A withdrawable circuit breaker sits in a sheet-metal cradle. Its control terminals stand just behind the cradle's upper front edge and need a removable cover.

Measure from the front and top edges of the two cradle sides.
- The sides' outer faces are 354 mm apart. Their upper front corners are rounded to 25.
- Each side has a tab level with its front edge, threaded M5, 167.5 from the middle and 50 below the top edge.
- A hood closes the cradle from 110 behind the front edge, level with the sides' top. Its upper front edge is rounded to 5. Leave no gap to it.
- The terminals come within 6 of the top edge.
- The breaker slides out below: keep everything less than 75 below the top edge.
- Indoors, -5 to 40 °C; no load except handling.
- 2,000 a year. Our deburring drum takes pieces up to 300, and nobody brushes edges by hand.

The cover only has to close a corner, so one sheet with one bend is enough. At 2,000 a year I laser-cut it from 1.5 mm DC01 and bend it, which needs no press tool, then zinc plate it.

The bend has an inside radius of 25, the same as the sides' corners, so the sheet lies on their edges all the way round. It is 354 wide and ends flush with their outer faces. The underside is level with the top edge, which leaves the 6 mm over the terminals.

The top runs back to 120 and laps the hood by 10, which closes the joint. The front leaf ends 68.5 below the top edge: that takes in the two 5.5 screw holes and stays 6.5 above the breaker's path. The rear edge runs straight from side to side, as nothing has to pass through it. A notch only 9 deep would end the sheet at 111, where the hood's rounded edge has already dropped 2, and leave a slit of 1.4 open.

At 354 the piece does not fit the drum, and fresh from the laser its edges can cut the hand that takes the cover off. The flat blanks therefore go through a machine whose rotating brushes round their edges to 0.3 on both faces, before they are bent.

The part in build123d (millimetres):

```python
"""Top cover. The sides' front edge is y = 0, with y running to the rear; their top edge is z = 499, and x = 0 is the middle."""

import math
from build123d import *

def polar(centre, radius, angle):
    return (centre[0] + radius * math.cos(math.radians(angle)), centre[1] + radius * math.sin(math.radians(angle)))


def heading(a, b):
    return math.degrees(math.atan2(b[1] - a[1], b[0] - a[0])) % 360


SIDES = (-1, 1)
CLEAR = {3: 3.4, 4: 4.5, 5: 5.5, 6: 6.6, 8: 9}
SIDE_OUT = 177
TOP_Z = 499
TOP_R = 25
TOP_T, TOP_REAR, TOP_HEM_Z, TOP_SCREW = 1.5, 120, 430.5, (167.5, 449)


def outline(points):
    """A face through corners (u, v) or (u, v, radius)."""
    corners = []
    for before, here, after in zip([points[-1], *points], points, [*points[1:], points[0]]):
        at, radius = Vector(*here[:2]), here[2] if len(here) > 2 else 0
        if radius:
            a, b = (Vector(*before[:2]) - at).normalized(), (Vector(*after[:2]) - at).normalized()
            half = math.acos(a.dot(b)) / 2
            run = radius / math.tan(half)
            corners.append([at + a * run, at + (a + b).normalized() * (radius / math.sin(half) - radius), at + b * run])
        else:
            corners.append([at])
    edges = []
    for corner, following in zip(corners, [*corners[1:], corners[0]]):
        if len(corner) == 3:
            edges.append(Edge.make_three_point_arc(*corner))
        if (following[0] - corner[-1]).length > 1e-6:
            edges.append(Edge.make_line(corner[-1], following[0]))
    return face_of(edges)


def face_of(edges):
    face = Face(Wire(edges))
    return face if face.normal_at().Z > 0 else -face


def disc(centre, d):
    return face_of([Edge.make_circle(d / 2, Plane((*centre, 0)))])


def band(points, t, radius=None):
    """The section of a bent strip about its middle line; the inside radius is t unless given."""
    radius = t if radius is None else radius
    ways = [heading(a, b) for a, b in zip(points, points[1:])]
    left, right = [], []
    for point, before, after in zip(points, [ways[0], *ways], [*ways, ways[-1]]):
        turn = (after - before + 180) % 360 - 180
        for side, edge in ((1, left), (-1, right)):
            corner = polar(point, t / 2 / math.cos(math.radians(turn / 2)), before + turn / 2 + side * 90)
            edge.append((*corner, (radius if turn * side > 0 else radius + t) if turn else 0))
    return outline(left + right[::-1])


def pad(axis, faces, start, end, draft=0, mode=Mode.ADD, radius=0):
    """Extrudes a face, or several, from start to end along x (sketch in y, z), y (x, z) or z (x, y); with draft they narrow on the way, and a radius rounds the far end."""
    plane = {"x": Plane.YZ, "y": Plane.XZ, "z": Plane.XY}[axis]
    if axis == "y":
        start, end = -start, -end
    solids = []
    for face in faces if isinstance(faces, list) else [faces]:
        reach = face.normal_at() * abs(end - start)
        solid = Solid.extrude_taper(face, reach, draft) if draft else Solid.extrude(face, reach)
        if (solid.center().Z < 0) != (end < start):
            solid = solid.mirror(Plane.XY)
        if radius:
            solid = solid.fillet(radius, max(solid.faces(), key=lambda side: abs(side.center().Z)).edges())
        solids.append(plane.offset(start).from_local_coords(solid))
    add(solids, mode=mode)


def pocket(axis, faces, start, end, draft=0, radius=0):
    pad(axis, faces, start, end, draft, Mode.SUBTRACT, radius)


def drill(axis, d, centres, start, end):
    pocket(axis, [disc(centre, d) for centre in centres], start, end)


# Edges are drawn square; on the flat blank they are rounded to 0.3 on both faces, before bending
with BuildPart() as cover:
    pad("x", band([(-TOP_T / 2, TOP_HEM_Z), (-TOP_T / 2, TOP_Z + TOP_T / 2), (TOP_REAR, TOP_Z + TOP_T / 2)], TOP_T, TOP_R), -SIDE_OUT, SIDE_OUT)
    drill("y", CLEAR[5], [(s * TOP_SCREW[0], TOP_SCREW[1]) for s in SIDES], -TOP_T, 0)

result = cover.part
```
